A folding drone propeller has two blades that swing on a common hub. This is the hub's lower half, which drives them.

Datum: shaft axis at mid-thickness of the blade roots, z up, mm.
- Shaft: 2.0 round up to z -3.4, then a 1.7 hexagon up to z 1.1, where a lock nut seats on the hexagon's end.
- Blades: roots 2.0 thick, 3.25 holes at x ±7, rounded 4.2 about the hole and 8.4 wide just beyond it. Each swings 105° either way. Beyond 7 from its hole a blade dips below the root.
- Cover: underside z 1.1, sockets 3.2 across and 0.3 deep over the holes. 1.4 x 4 screws come down through it from z 2.4.
- Arm: top at z -5.5.
- Each blade pulls outward with 10 N; shaft torque 5 mN·m.
- 200,000 a year.

Two pins, a driving hole and a screw thread for each blade can all come from one moulding, so I make the base in ABS with the pins as part of it.

The pins are 3.1 mm across, which gives the blades 0.15 mm of play. A cored hole takes the screw, and 10 N over the remaining 6.5 mm² is 1.5 MPa. The tops enter the cover's sockets, so each pin is held at both ends. They also set the slot at 2.15 mm for the 2 mm roots, however hard the screws are driven.

At full swing the blade roots come within 2.6 mm of the shaft axis, so the centre post is 5 mm across. It lengthens the hexagonal hole to the shaft's full 4.5 mm of hexagon. The plate is 1.55 mm thick and ends 4.3 mm beyond each pin, inside the blades' flat region. A 5.4 mm stem reaches down, 0.5 mm short of the arm.

The part in build123d (millimetres):

```python
"""Hub base."""

import math
from collections import namedtuple
from build123d import *

DRAFT = 0.6
Screw = namedtuple("Screw", "d head high pilot clear")
SMALL = Screw(1.4, 2.7, 1.16, 1.1, 1.6)
SHAFT_D = 2
HEX_AF = 1.7
HEX_Z = 48.6
PIN_X = 7
PIN_D = 3.1
HUB_L = 23
HUB_W = 9
STEM_D = 5.4
HUB_POST = 5
STEM_Z = 47
HUB_Z = 49.4
HUB_DECK_Z = 50.95
BLADE_Z = 52
COVER_Z = 53.1
ON_FLOOR = (Align.CENTER, Align.CENTER, Align.MIN)


def tan(degrees):
    return math.tan(math.radians(degrees))


def oblong(length, width, at=(0, 0), angle=0):
    with BuildSketch() as sketch:
        with Locations(at):
            SlotOverall(length, width, rotation=angle)
    return sketch.sketch


def prism(sketch, z0, z1, draft=0.0, mode=Mode.ADD, at=Location()):
    """The sketch at z0, drawn in by the draft on its way to z1."""
    for face in (at * Pos(0, 0, z0) * sketch).faces():
        way = (at * Pos(0, 0, z1)).position - (at * Pos(0, 0, z0)).position
        extrude(face if face.normal_at().dot(way) > 0 else -face, abs(z1 - z0), taper=draft, mode=mode)


def post(points, d, z0, z1, draft=DRAFT, mode=Mode.ADD):
    """Round bosses or cored holes, d across at z0 and narrower at z1."""
    tip, high = d / 2 - abs(z1 - z0) * tan(draft), abs(z1 - z0)
    with Locations(*[(x, y, min(z0, z1)) for x, y in points]):
        if draft:
            Cone(*((d / 2, tip) if z1 > z0 else (tip, d / 2)), high, align=ON_FLOOR, mode=mode)
        else:
            Cylinder(d / 2, high, align=ON_FLOOR, mode=mode)


def bore(points, d, z0, z1):
    post(points, d, z0, z1, 0, Mode.SUBTRACT)


def pilot(points, size, z0, z1):
    """The cored hole of a screw that enters at z0."""
    post(points, size.pilot + 0.06, z0, z1, mode=Mode.SUBTRACT)


def lead_in(points, d, z, way, size=0.3):
    """The chamfer at the mouth of a bore that runs from z the given way."""
    post(points, d + 2 * size, z, z + way * size * 1.5, 45, Mode.SUBTRACT)


def hexagon(across_flats):
    with BuildSketch() as sketch:
        RegularPolygon(across_flats / 2, 6, major_radius=False)
    return sketch.sketch


stem, under, deck, cover = (z - BLADE_Z for z in (STEM_Z, HUB_Z, HUB_DECK_Z, COVER_Z))
pins = [(PIN_X, 0), (-PIN_X, 0)]
with BuildPart() as part:
    prism(oblong(HUB_L - 0.4, HUB_W - 0.4), deck, under)
    fillet(part.edges().group_by(Axis.Z)[0], 0.9)
    post([(0, 0)], STEM_D, under, stem, 1)
    fillet(part.edges().group_by(Axis.Z)[0], 0.4)
    post([(0, 0)], HUB_POST, deck, cover)
    post(pins, PIN_D, deck, cover + 0.3, 0)
    pilot(pins, SMALL, cover + 0.3, deck)
    bore(pins, SMALL.pilot, deck, under)
    bore([(0, 0)], SHAFT_D + 0.1, stem, HEX_Z - BLADE_Z)
    lead_in([(0, 0)], SHAFT_D + 0.1, stem, 1)
    prism(hexagon(HEX_AF + 0.04), stem, cover, mode=Mode.SUBTRACT)

result = part.part
```
